- The standing board of a child's street skateboard; it carries everything else. 50,000 a year.
- Datum: underside, midway between the axles. x runs toward the nose.
- Two trucks bolt underneath, each on a flat flange 56 mm wide from x = ±146.5 to ±221.5.
- Screw holes at x = ±155.0 and ±209.0, y = ±20.64, for 4.83 mm screws with 82° countersunk heads 9.8 mm across. The 1 inch screws must also pass a 5 mm flange and a 6 mm nut.
- Abrasive tape 0.8 mm thick covers the top.
- Axles at x = ±192, 53 mm below; 52 mm wheels, with treads out to y = ±78, rise toward the deck as it leans, and meet it at 22°.
- Loads: 750 N midway between the axles or on either tip; the underside slides on kerbs.
- Riders step on either end to lift the other, and steer by pressing an edge.
- Room: 800 x 200 mm. Outdoors, sometimes damp.

The middle carries 750 × 384 / 4 = 72 N·m, and a tip about 100 N·m at the flange's edge. Maple plywood 10 mm thick takes this lightly: a flat 180 mm section has 180 × 10² / 6 = 3,000 mm³, so roughly 24 MPa in the middle and 33 MPa at the flange's edge, before allowing for cross plies.

Veneers are laminated over a form that bends only the kicks. The router then cuts the rail curve, holes and outline, and the deck is sanded and varnished. This wastes wood, but the form curves one way only.

At 710 mm long, both ends keep over 140 mm beyond the outer screws for a shoe. The kicks rise at 18° and start at x = 225 and -236, past the flanges. A strip 58 mm wide stays flat for the trucks. Outside it the rails rise 6.5 mm, fading toward the kicks, which gives the feet an edge and the wheels a little more room. Edges are rounded to 4.5 mm. The countersinks hold the screw heads' cones in the wood and leave their rims below the tape's surface.

CAD program (FreeCAD, mm):

```python
"""Deck."""

import FreeCAD as App
import Part
from FreeCAD import Vector
from math import acos, cos, pi, radians, sin, tan

NOSE, TAIL = 359, 351
DECK_T, EDGE_R = 10, 4.5
DECK_W, FLANK_R, TIP_R = 180, 150, 70  # outline from above
KICK_R, KICK_ANGLE = 220, 18
KICK_FROM = {1: 225, -1: 236}  # nose, tail
CONCAVE, KICK_CONCAVE, FADE_FROM, FADE_TO = 6.5, 1, 135, 250
FLAT_W = 58  # the strip that the trucks bear on
AXLE_SPACING, AXLE_DROP = 384, 53
HOLES_X, HOLES_Y, HOLES_AT, HOLE_D = 53.98, 41.28, -10, 5.1  # standard 2 1/8 x 1 5/8 inch truck pattern
WHEEL_D = 52
SCREW_HEAD = 9.8
SINK_ANGLE = 82
DECK_Z = WHEEL_D / 2 + AXLE_DROP
TRUCK_HOLES = [(HOLES_AT + i * HOLES_X / 2, j * HOLES_Y / 2) for i in (-1, 1) for j in (-1, 1)]
DECK_HOLES = [(end * (AXLE_SPACING / 2 + x), end * y) for end in (1, -1) for x, y in TRUCK_HOLES]


def station(run):
    """The plane across the deck at that distance along its underside."""
    end = 1 if run > 0 else -1
    beyond = max(abs(run) - KICK_FROM[end], 0)
    turn = min(beyond / KICK_R, radians(KICK_ANGLE))
    straight = beyond - KICK_R * turn
    x = abs(run) - beyond + KICK_R * sin(turn) + straight * cos(turn)
    z = KICK_R * (1 - cos(turn)) + straight * sin(turn)
    across = Vector(0, 1, 0)
    up = Vector(-end * sin(turn), 0, cos(turn))
    normal = Vector(cos(turn), 0, end * sin(turn))
    return App.Placement(Vector(end * x, 0, z), App.Rotation(across, up, normal))


def concave_radius(run):
    """The rails curve up from the flat strip, less and less toward the kicks."""
    fade = min(max((abs(run) - FADE_FROM) / (FADE_TO - FADE_FROM), 0), 1)
    rise = KICK_CONCAVE + (CONCAVE - KICK_CONCAVE) * (1 + cos(pi * fade)) / 2
    return ((DECK_W - FLAT_W) / 2) ** 2 / (2 * rise)


def layer(low, high):
    """The deck's curved shape between two heights above its underside, before it is trimmed."""
    sections = []
    for run in range(-390, 391, 15):
        plane = station(run)
        radius = concave_radius(run)
        angle = (DECK_W / 2 + 15 - FLAT_W / 2) / radius

        def at(s, h, turn):
            y = s * (FLAT_W / 2 + (radius - h) * sin(turn))
            z = radius - (radius - h) * cos(turn)
            return plane.multVec(Vector(y, z, 0))

        section = [
            Part.Arc(at(1, low, 0), at(1, low, angle / 2), at(1, low, angle)),
            Part.LineSegment(at(1, low, angle), at(1, high, angle)),
            Part.Arc(at(1, high, angle), at(1, high, angle / 2), at(1, high, 0)),
            Part.LineSegment(at(1, high, 0), at(-1, high, 0)),
            Part.Arc(at(-1, high, 0), at(-1, high, angle / 2), at(-1, high, angle)),
            Part.LineSegment(at(-1, high, angle), at(-1, low, angle)),
            Part.Arc(at(-1, low, angle), at(-1, low, angle / 2), at(-1, low, 0)),
            Part.LineSegment(at(-1, low, 0), at(1, low, 0)),
        ]
        sections.append(Part.Wire([curve.toShape() for curve in section]))
    return Part.makeLoft(sections, True, False, False, 8)


def outline():
    """Straight rails, and at each end two flank arcs and a tip arc."""
    sweep = acos((FLANK_R - DECK_W / 2) / (FLANK_R - TIP_R))
    taper = TIP_R + (FLANK_R - TIP_R) * sin(sweep)
    nose, tail = NOSE - taper, taper - TAIL  # where the rails end
    flank_x, flank_y = FLANK_R * sin(sweep), TIP_R * cos(sweep)
    # halfway along a flank arc
    mid_x = FLANK_R * sin(sweep / 2)
    mid_y = DECK_W / 2 - FLANK_R * (1 - cos(sweep / 2))

    def line(*points):
        return Part.LineSegment(*[Vector(x, y, 0) for x, y in points]).toShape()

    def arc(*points):
        return Part.Arc(*[Vector(x, y, 0) for x, y in points]).toShape()

    return Part.Wire(
        [
            line((tail, -DECK_W / 2), (nose, -DECK_W / 2)),
            arc((nose, -DECK_W / 2), (nose + mid_x, -mid_y), (nose + flank_x, -flank_y)),
            arc((nose + flank_x, -flank_y), (NOSE, 0), (nose + flank_x, flank_y)),
            arc((nose + flank_x, flank_y), (nose + mid_x, mid_y), (nose, DECK_W / 2)),
            line((nose, DECK_W / 2), (tail, DECK_W / 2)),
            arc((tail, DECK_W / 2), (tail - mid_x, mid_y), (tail - flank_x, flank_y)),
            arc((tail - flank_x, flank_y), (-TAIL, 0), (tail - flank_x, -flank_y)),
            arc((tail - flank_x, -flank_y), (tail - mid_x, -mid_y), (tail, -DECK_W / 2)),
        ]
    )


def upright(edge):
    """Whether the edge runs up the deck's side."""
    middle = (edge.FirstParameter + edge.LastParameter) / 2
    return abs(edge.tangentAt(middle).z) > 0.9


# Its lowest seven plies lie as in a pressed deck, the third and fifth across; the four above, which only the rails keep, run lengthwise
blank = Part.Face(outline()).translated(Vector(0, 0, -DECK_Z)).extrude(Vector(0, 0, 2 * DECK_Z))
deck = layer(0, DECK_T).common(blank)
sides = [face for face in deck.Faces if isinstance(face.Surface, (Part.Plane, Part.Cylinder))]
deck = deck.makeFillet(EDGE_R, [edge for face in sides for edge in face.Edges if not upright(edge)])

# The countersink stays open above the deck's nominal top
sink_depth = (SCREW_HEAD - HOLE_D) / 2 / tan(radians(SINK_ANGLE / 2))
shank = Part.makeCylinder(HOLE_D / 2, DECK_Z - sink_depth, Vector(0, 0, -DECK_Z))
sink = Part.makeCone(HOLE_D / 2, SCREW_HEAD / 2, sink_depth, Vector(0, 0, -sink_depth))
head = Part.makeCylinder(SCREW_HEAD / 2, DECK_Z)
screw = shank.multiFuse([sink, head])
screws = [screw.translated(Vector(x, y, DECK_T)) for x, y in DECK_HOLES]

result = deck.cut(screws)
Part.show(result)
```
